This frame holds a micro servo's motor, angle sensor and gear pin in line. Datum: centre of its lower seam, z up, mm. The motor (10 across, 8 over end-facing flats, nose 3.6 x 0.8) has its front at x = -6.1, z = 8.7. A 1.2 pin starts at x = -0.5, z = 7.5, its foot taking 10 N. The sensor, 9 x 3, tops out at x = 5.5, z = 9.8, takes 30 N sideways, and has a 4 x 1 leg block at y = -3.1 that reaches 3.4 below it. A 9.6 wheel turns on the pin from z = 10.0. The top cover, 23.2 x 12.2, sits at z = 10.2, its hollow 10.4 across about x = 5.5 and ending at x = -10.4. The bottom cover's room is 10.2 wide, between keys at x = -2 and posts at x = 9; a board's top lies at z = -1.2. Three 1 mm cores leave at +x, z = -2.5, through a 3.2 slot. Four 1 mm screws pass at (±10.2, ±4.7). Yearly need: 500,000.

Gear centres depend on three seats, so I put them in one ABS injection moulding. The motor and sensor each get a short seat, 1.8 and 2.5 mm long and 0.09 mm tight. Below the motor's seat the pocket is drafted and 0.2 mm loose at its mouth, so the can slides in easily. The nose hole, 3.62 mm, centres the motor.

The pin has 2.2 mm of seat below its lead-in, with about 1 mm of wall toward each neighbour. A thrust boss in the wheel's well stops 0.05 mm under the wheel. The well is 0.4 mm deep, which lets the wheel start below the upper seam.

A funnelled window turns the leg block into line before the sensor's seat grips. Three lugs and a bar, 0.6 mm high, locate the top cover. Four lips enter the bottom cover and end 0.15 mm above the board. A tongue with two ribs closes on the lead. The long screw holes are drafted from both ends, because their core pins meet inside.

The model, in FreeCAD:

```python
"""Middle case."""

import FreeCAD as App
import Part
from FreeCAD import Vector
from math import radians, tan

CASE_L, CASE_W, CORNER_R, EDGE_R = 23.2, 12.2, 0.5, 0.3
BOTTOM_H, MIDDLE_H = 5.3, 10.2
WALL = 1.0
END_WALL = 1.2
DECK_T = 1.1
CUP_FLOOR = 1.2
DRAFT, SHUT_OFF, LEAD_IN, INNER_R = 0.5, 4, 0.3, 0.3
LIP_L, LIP_T, LIP_H, LIP_PLAY = 2.0, 0.8, 0.6, 0.03  # registers at both seams
LUG_ANGLES, LUG_SPAN = (-72, 0, 72), 24  # the upper register, about the output axis
KEY_X = -2.0  # the lower lips end against two keys of the bottom cover
WELL_DEPTH, WELL_D, PINION_WELL_D = 0.4, 10.1, 4.4  # the deck is sunk round the pin and the motor, so that the wheels can be wider
DECK_Z = BOTTOM_H + MIDDLE_H
WELL_Z = DECK_Z - WELL_DEPTH
ROOM_L, ROOM_W = CASE_L - 2 * END_WALL, CASE_W - 2 * WALL
SCREW_INSET = 1.4
SCREW_CLEAR_D = 1.1
UPPER_PIN_H = 3.0  # where the two core pins of a long hole meet
POST, POST_R = 2.6, 1.5  # round the screws inside the case
SCREW_X, SCREW_Y = CASE_L / 2 - SCREW_INSET, CASE_W / 2 - SCREW_INSET
STAGES = [(0.2, 9, 47, 0.8), (0.25, 9, 39, 1.2), (0.3, 11, 29, 1.6), (0.4, 7, 23, 3.5)]
CENTRES = [module * (pinion + wheel) / 2 for module, pinion, wheel, _ in STAGES]
GEAR_ROOM_D = 10.4
WELL_GAP = 0.2
SEAT_PLAY = 0.02
KEY_PLAY = 0.08
POCKET_PLAY = 0.2
SHAFT_PRESS = 0.012
BODY_PRESS = 0.09
END_PLAY = 0.05
SEAT_H = 2.0
OUTPUT_X = (CASE_L - CASE_W) / 2
PIN_X = OUTPUT_X - CENTRES[3]
MOTOR_X = PIN_X - CENTRES[0]
PIN_D = 1.2
PIN_SEAT_DEPTH = 2.7
PIN_SEAT_D = 3.4
THRUST_D = 2.0
MOTOR_D = 10.0
MOTOR_FLATS = 8.0
NOSE_D = 3.6
MOTOR_Z = WELL_Z - DECK_T
POT_D = 9.0
POT_H = 3.0
POT_SEAT_H = 2.5
LEG_Y = -3.1
LEG_BLOCK_L = 4.0
LEG_BLOCK_W = 1.0
CUP_Z = WELL_Z - POT_H - CUP_FLOOR
BOARD_T = 0.8
BOARD_Z = 3.3
REST_PLAY = 0.15
CORE_D = 1.0
LEAD_Z = BOARD_Z - CORE_D / 2
NOTCH_W, GRIP_R, GRIP_BITE, GRIP_PITCH = 3.2, 0.25, 0.15, 0.6  # two round ribs on each jaw bite into the insulation
UP, DOWN = Vector(0, 0, 1), Vector(0, 0, -1)


def lean(height, taper=DRAFT):
    """How far a drafted wall leans in over its height."""
    return height * tan(radians(taper))


def screw_places():
    return [(x, y) for x in (-SCREW_X, SCREW_X) for y in (-SCREW_Y, SCREW_Y)]


def rectangle(centre, length, width, r=0.0):
    """A wire round the centre, with its corners rounded if r is given."""
    a, b = length / 2 - r, width / 2 - r
    corners = [centre + Vector(x, y, 0) for x, y in ((a, b), (-a, b), (-a, -b), (a, -b))]
    if r == 0:
        return Part.makePolygon(corners + corners[:1])
    arcs = [Part.makeCircle(r, p, UP, 90 * i, 90 * i + 90) for i, p in enumerate(corners)]
    edges = []
    for i, arc in enumerate(arcs):
        start = arc.valueAt(arc.LastParameter)
        following = arcs[(i + 1) % 4]
        end = following.valueAt(following.FirstParameter)
        edges += [arc, Part.makeLine(start, end)]
    return Part.Wire(edges)


def drafted_block(centre, length, width, height, taper, r=0.0):
    """Stands on its centre, or hangs from it if the height is negative."""
    inset = lean(abs(height), taper)
    foot = rectangle(centre, length, width, r)
    head = rectangle(centre + Vector(0, 0, height), length - 2 * inset, width - 2 * inset, r - inset if r else 0.0)
    return Part.makeLoft([foot, head], True, True)


def motor_room(over, z, height, taper=0.0):
    """The can's section, with its flats toward the ends of the case."""
    r, flat, inset = (MOTOR_D + over) / 2, (MOTOR_FLATS + over) / 2, lean(height, taper)
    base = Vector(MOTOR_X, 0, z)
    if taper:
        can = Part.makeCone(r, r - inset, height, base)
    else:
        can = Part.makeCylinder(r, height, base)
    points = [base + Vector(x, -MOTOR_D, h) for x, h in
              ((-flat, 0), (flat, 0), (flat - inset, height), (inset - flat, height), (-flat, 0))]
    flats = Part.Face(Part.makePolygon(points)).extrude(Vector(0, 2 * MOTOR_D, 0))
    return can.common(flats)


def notch_outline(over=0.0):
    """The slot for the lead in the end wall, seen along x, from the lower seam down."""
    depth = BOTTOM_H - LEAD_Z + CORE_D / 2
    foot, mouth = (NOTCH_W + over) / 2, (NOTCH_W + over) / 2 + depth * tan(radians(SHUT_OFF))
    points = [Vector(CASE_L / 2, y, z) for y, z in
              ((-foot, -depth), (foot, -depth), (mouth, 0), (-mouth, 0), (-foot, -depth))]
    return Part.Face(Part.makePolygon(points))


def grip_ribs(z, side, length):
    """Across the jaw over (1) or under (-1) a lead that lies at z."""
    rib_z = z + side * (CORE_D / 2 + GRIP_R - GRIP_BITE)
    return [Part.makeCylinder(GRIP_R, length, Vector((CASE_L - END_WALL) / 2 + dx, -length / 2, rib_z), Vector(0, 1, 0))
            for dx in (-GRIP_PITCH / 2, GRIP_PITCH / 2)]


def countersunk_hole(mouth, direction, r, sink_r, depth):
    """With a countersink of 60 degrees."""
    hole = Part.makeCylinder(r, depth, mouth, direction)
    return hole.fuse(Part.makeCone(sink_r, r, (sink_r - r) / tan(radians(30)), mouth, direction))


well_z, under_deck, cup_z = WELL_Z - BOTTOM_H, MOTOR_Z - BOTTOM_H, CUP_Z - BOTTOM_H
seat_z = under_deck - SEAT_H
cross_wall_x = MOTOR_X + (MOTOR_FLATS + POCKET_PLAY) / 2 + END_WALL
bay_w = ROOM_W - 2 * (LIP_PLAY + LIP_T)
first_x, last_x = KEY_X + LIP_PLAY, CASE_L / 2 - POST - LIP_PLAY

case = drafted_block(Vector(0, 0, 0), CASE_L, CASE_W, MIDDLE_H, DRAFT, CORNER_R)

# Four lips that enter the bottom cover and keep the board down, and the tongue that closes on the lead
lip_depth = BOARD_Z + BOARD_T + REST_PLAY - BOTTOM_H
for x in (first_x + LIP_L / 2, last_x - LIP_L / 2):
    for y in (-(bay_w + LIP_T) / 2, (bay_w + LIP_T) / 2):
        case = case.fuse(drafted_block(Vector(x, y, 0), LIP_L, LIP_T, lip_depth, SHUT_OFF))
tongue = notch_outline(-2 * LIP_PLAY).extrude(Vector(-END_WALL, 0, 0))
tongue_z = LEAD_Z + CORE_D / 2 - BOTTOM_H
tongue = tongue.cut(Part.makeBox(CASE_L, CASE_W, CASE_W, Vector(0, -CASE_W / 2, tongue_z - CASE_W)))
for rib in grip_ribs(LEAD_Z - BOTTOM_H, 1, NOTCH_W - 2 * LIP_PLAY):
    tongue = tongue.fuse(rib)
case = case.fuse(tongue).removeSplitter()

# The well of the first wheel and the motor's pinion
for x, d in ((PIN_X, WELL_D), (MOTOR_X, PINION_WELL_D)):
    case = case.cut(Part.makeCylinder(d / 2, WELL_DEPTH, Vector(x, 0, well_z)))

# Motor pocket: drafted, with its inner corners cored out, then a lead-in and a parallel seat that grips the can
case = case.cut(motor_room(POCKET_PLAY, 0, seat_z, DRAFT))
case = case.cut(motor_room(POCKET_PLAY - 2 * lean(seat_z), seat_z, LEAD_IN, 20))
case = case.cut(motor_room(-BODY_PRESS, seat_z, SEAT_H))
corners_x = MOTOR_X + MOTOR_FLATS / 2 - LEAD_IN / 2 - MOTOR_FLATS / 4
case = case.cut(drafted_block(Vector(corners_x, 0, 0), MOTOR_FLATS / 2, ROOM_W - 2 * INNER_R, under_deck, DRAFT, CORNER_R))
case = case.cut(countersunk_hole(Vector(MOTOR_X, 0, under_deck), UP, (NOSE_D + SEAT_PLAY) / 2, NOSE_D / 2 + LEAD_IN / 3, DECK_T))

# Bay under the potentiometer's cup, and two pockets that core out the deck beside the pin's seat
bay_l = ROOM_L / 2 - cross_wall_x
bay = drafted_block(Vector(cross_wall_x + bay_l / 2, 0, 0), bay_l, bay_w, cup_z, DRAFT, CORNER_R)
bay = bay.makeFillet(INNER_R, [e for e in bay.Edges if e.CenterOfMass.z > cup_z - 0.01])
for x, y in screw_places():
    bay = bay.cut(Part.makeCone(POST_R, POST_R + lean(cup_z), cup_z, Vector(x, y, 0)))
case = case.cut(bay)
pocket_h = under_deck - cup_z
pockets = drafted_block(Vector(cross_wall_x + CORNER_R + END_WALL / 2, 0, cup_z), END_WALL, bay_w - 2 * CORNER_R, pocket_h, DRAFT)
for x, r in ((OUTPUT_X, POT_D / 2 + WALL), (PIN_X, PIN_SEAT_D / 2)):
    pockets = pockets.cut(Part.makeCone(r, r + lean(pocket_h), pocket_h, Vector(x, 0, cup_z)))
case = case.cut(pockets)

# Registers for the top cover: three lugs about the output axis, and a bar at the far end
inner_r, outer_r = (POT_D + POCKET_PLAY) / 2, GEAR_ROOM_D / 2 - LIP_PLAY
lug_section = Part.Face(Part.makePolygon([
    Vector(inner_r, 0, 0),
    Vector(outer_r, 0, 0),
    Vector(outer_r, 0, LIP_H - LEAD_IN),
    Vector(outer_r - LEAD_IN, 0, LIP_H),
    Vector(inner_r, 0, LIP_H),
    Vector(inner_r, 0, 0),
]))
lug = lug_section.revolve(Vector(0, 0, 0), UP, LUG_SPAN)
for angle in LUG_ANGLES:
    place = App.Placement(Vector(OUTPUT_X, 0, MIDDLE_H), App.Rotation(UP, angle - LUG_SPAN / 2))
    case = case.fuse(lug.transformed(place.toMatrix()))
bar_x = LIP_PLAY - ROOM_L / 2 + END_WALL / 2
case = case.fuse(drafted_block(Vector(bar_x, 0, MIDDLE_H), END_WALL, CASE_W - 2 * (POST + LIP_PLAY), LIP_H, SHUT_OFF))

# The potentiometer's cup, with a funnelled window for its legs and their block
cup_r = (POT_D - BODY_PRESS) / 2
mouth_h = POT_H + WELL_DEPTH - POT_SEAT_H
case = case.cut(Part.makeCylinder(cup_r, POT_SEAT_H, Vector(OUTPUT_X, 0, cup_z + CUP_FLOOR)))
case = case.cut(Part.makeCone(cup_r, POT_D / 2 + POCKET_PLAY / 4, mouth_h, Vector(OUTPUT_X, 0, MIDDLE_H - mouth_h)))
window_l, window_w = LEG_BLOCK_L + KEY_PLAY, LEG_BLOCK_W + KEY_PLAY
window = Part.Face(rectangle(Vector(OUTPUT_X, LEG_Y, cup_z), window_l, window_w, EDGE_R))
case = case.cut(window.extrude(Vector(0, 0, CUP_FLOOR)))
case = case.cut(drafted_block(Vector(OUTPUT_X, LEG_Y, cup_z + CUP_FLOOR - LEAD_IN), window_l, window_w, LEAD_IN, -40, EDGE_R))

# Thrust boss and seat of the gear pin
thrust_h = WELL_GAP - END_PLAY
case = case.fuse(Part.makeCylinder(THRUST_D / 2, thrust_h, Vector(PIN_X, 0, well_z)))
case = case.cut(countersunk_hole(Vector(PIN_X, 0, well_z + thrust_h), DOWN, (PIN_D - SHAFT_PRESS) / 2, (PIN_D + LEAD_IN) / 2,
                                 PIN_SEAT_DEPTH - WELL_DEPTH + thrust_h))

# The screw holes are drafted from both ends.
lower_h = MIDDLE_H - UPPER_PIN_H
for x, y in screw_places():
    case = case.cut(Part.makeCone(SCREW_CLEAR_D / 2, SCREW_CLEAR_D / 2 + lean(UPPER_PIN_H), UPPER_PIN_H, Vector(x, y, lower_h)))
    case = case.cut(Part.makeCone(SCREW_CLEAR_D / 2 + lean(lower_h), SCREW_CLEAR_D / 2, lower_h, Vector(x, y, 0)))

result = case.removeSplitter()
Part.show(result)
```
